- Guides three sliding rows of a jug gripper and carries half their weight.
- Supports: two cross ties with 586 mm between their facing sides. The front one has a 16.02 mm hole right through its 15 mm. The rear one has a 16.02 mm seat, 3 mm deep, with an M8 countersunk clearance hole behind it.
- Sliders: three blocks with dry PTFE-lined bushes for a 16 mm shaft.
- Worst load: 120 N down from each block, one near mid-span and the others 150 mm either side.
- Mass matters, as a robot carries the head.
- Volume: 20 a year.

Dry PTFE bushes need a hard, smooth shaft, so this is bought linear shafting, 16 mm across, cut to 586 + 15 + 3 = 604 mm. It fills the rear seat and ends flush with the front tie.

The hollow kind, with a 7 mm bore, is 19% lighter than solid and loses under 4% of its stiffness. Its core is soft, so one end can be tapped M8, 16 mm deep, for a screw through the rear tie. The front end is only located by its hole. Chamfers of 0.5 mm lead the rod into the bushes.

With the rows at mid-span the bending moment is 35 Nm, which gives 90 MPa, harmless for this steel. Sag is the weak point: about 1.8 mm if the rod carries everything. The surface is uncoated and must be kept dry.

The part in CadQuery (millimetres):

```python
"""Guide rod. A hollow linear shaft; its threaded end lies on z = 0."""

import cadquery as cq

FRONT_TIE_X = -408
REAR_TIE_X = 193
GUIDE_D = 16
GUIDE_SEAT = 3
GUIDE_L = REAR_TIE_X + GUIDE_SEAT - FRONT_TIE_X
SHAFT_LEAD = 0.5  # the chamfer on each end of the rod
GUIDE_BORE = 7

rod = (
    cq.Workplane("XY")
    .circle(GUIDE_D / 2)
    .extrude(-GUIDE_L)
    .faces("|Z")
    .edges()
    .chamfer(SHAFT_LEAD)
    .faces(">Z")
    .workplane()
    .cboreHole(GUIDE_BORE, 8, 16)
)

result = rod
```
